- Closes a mains socket from behind and takes the thrust of its contacts when a plug goes in.
- Datum: rear face of the socket's floor, on its centre; x runs along the power strip, y up.
- Three copper rods, 3 mm thick, run along x at y = -7, 0 and 7 mm, with their axes 1.7 mm behind the datum.
- On each rod sits a contact's eye, 4.6 mm across and 7 mm wide, centred at x = -2 mm on the outer rods and 2 mm on the middle one.
- Two partitions, 1 mm thick and 14 mm long, reach 4.7 mm back at y = ±3.5 mm.
- Socket floor: four windows, 4 mm wide, at y = ±3.5 mm. Each has a ledge from x = ±9.8 mm outward, 0.9 mm in front of the datum, sloping 15 degrees backward.
- Room behind: 7.6 mm to earthed metal.
- Thrust: about 90 N in all. 230 V live parts, 125 °C resistance.
- 220,000 a year, fitted without tools.

With 220,000 to fit, the back snaps on. It is a PC V0 tray, 19.4 × 24.6 mm, with a 1.5 mm floor that lies 5.1 mm behind the datum. That clears the partitions, and the whole tray ends at 6.6 mm, 1 mm short of the metal.

Notches 3.4 mm wide let the rods pass through both side walls. What remains between them are four fingers with outward barbs. Each barb is 3.2 mm wide and overlaps its ledge by 0.4 mm, so 23 N a hook bears with about 18 MPa. The barbs are raked at 15 degrees like the ledges: the thrust pulls them outward, further on.

Under each rod a bed 1.1 mm wide is cut down to form a seat, 7.6 mm long, on which the eye rests. The push thus goes straight from eye to tray. Since the barbs face outward, the mould's cavity can rise beneath them and needs no slide.

CAD program (CadQuery, mm):

```python
"""Socket back. A tray with a seat for each contact's eye, its rim at z = 0; the fingers between the rods are hooks."""

from math import radians, tan
import cadquery as cq

DRAFT = 0.5
PLAY, FIT = 0.2, 0.1  # a side, for pieces that slide and pieces that are seated
FLOOR = 2
CORE_L = 18
PIN_SPAN = 14
PIN_OFFSET = 4
POLES = [(-PIN_OFFSET / 2, -PIN_SPAN / 2), (-PIN_OFFSET / 2, PIN_SPAN / 2), (PIN_OFFSET / 2, 0)]  # L, N, E
SOCKET_L = CORE_L + FLOOR
BACK_W, BACK_H, BACK_R, BACK_WALL, BACK_FLOOR, BACK_ROOM = 19.4, 24.6, 2, 1.15, 1.5, 5.1
NOTCH, HOOK, LEDGE = 3.4, 0.4, 0.9
RAKE = 15  # of barbs and ledges: a plug's push draws the hooks further on
HOOK_W, CATCH_Z = PIN_SPAN / 2 - NOTCH, LEDGE + PLAY
HOOK_YS = (-PIN_SPAN / 4, PIN_SPAN / 4)
BED_L, BED_W, SEAT_L = 14.4, 1.1, 7.6
ROD_D = 3
STRIP, STRIP_BEND = 0.76, (ROD_D + FIT) / 2
ROD_Z = -SOCKET_L - PLAY - ROD_D / 2
UP = (True, True, False)


def level(z):
    return cq.Workplane("XY", origin=(0, 0, z))


def rounded(w, h, r):
    return cq.Sketch().rect(w, h).vertices().fillet(r)


def back_outside():
    return (
        cq.Workplane("XY")
        .placeSketch(rounded(BACK_W, BACK_H, BACK_R))
        .extrude(FLOOR + BACK_ROOM + BACK_FLOOR, taper=DRAFT)
        .rotate((0, 0, 0), (1, 0, 0), 180)
        .translate((0, 0, FLOOR))
    )


room = (
    level(-BACK_ROOM)
    .placeSketch(rounded(BACK_W - 2 * BACK_WALL, BACK_H - 2 * BACK_WALL, BACK_R - BACK_WALL))
    .extrude(BACK_ROOM + FLOOR, taper=-DRAFT)
)
notches = (
    level(-BACK_ROOM)
    .rarray(1, PIN_SPAN / 2, 1, 3)
    .rect(2 * BACK_W, NOTCH)
    .extrude(BACK_ROOM + FLOOR, taper=-DRAFT)
)
ends = level(0).rarray(1, BACK_H, 1, 2).box(2 * BACK_W, BACK_H - PIN_SPAN, FLOOR, centered=UP)
beds = (
    level(-BACK_ROOM)
    .rarray(1, PIN_SPAN / 2, 1, 3)
    .box(BED_L, BED_W, BACK_ROOM - PLAY - ROD_D - FIT, centered=UP)
)
seats = (
    level(SOCKET_L + ROD_Z - STRIP_BEND - STRIP)
    .pushPoints(POLES)
    .box(SEAT_L, NOTCH, ROD_D, centered=UP)
)

back = back_outside().cut(room).cut(notches).cut(ends).union(beds).cut(seats)

x, barb = BACK_W / 2, BACK_W / 2 + FIT + HOOK
root = CATCH_Z + (FIT + 2 * HOOK) * tan(radians(RAKE))
for y in HOOK_YS:
    hooks = (
        cq.Workplane("XZ", origin=(0, y, 0))
        .polyline([(x - HOOK, root), (barb, CATCH_Z), (barb, CATCH_Z + PLAY), (x - FIT, FLOOR), (x - HOOK, FLOOR)])
        .close()
        .extrude(HOOK_W / 2 - PLAY, both=True)
        .mirror("YZ", union=True)
    )
    back = back.union(hooks)

result = back
```
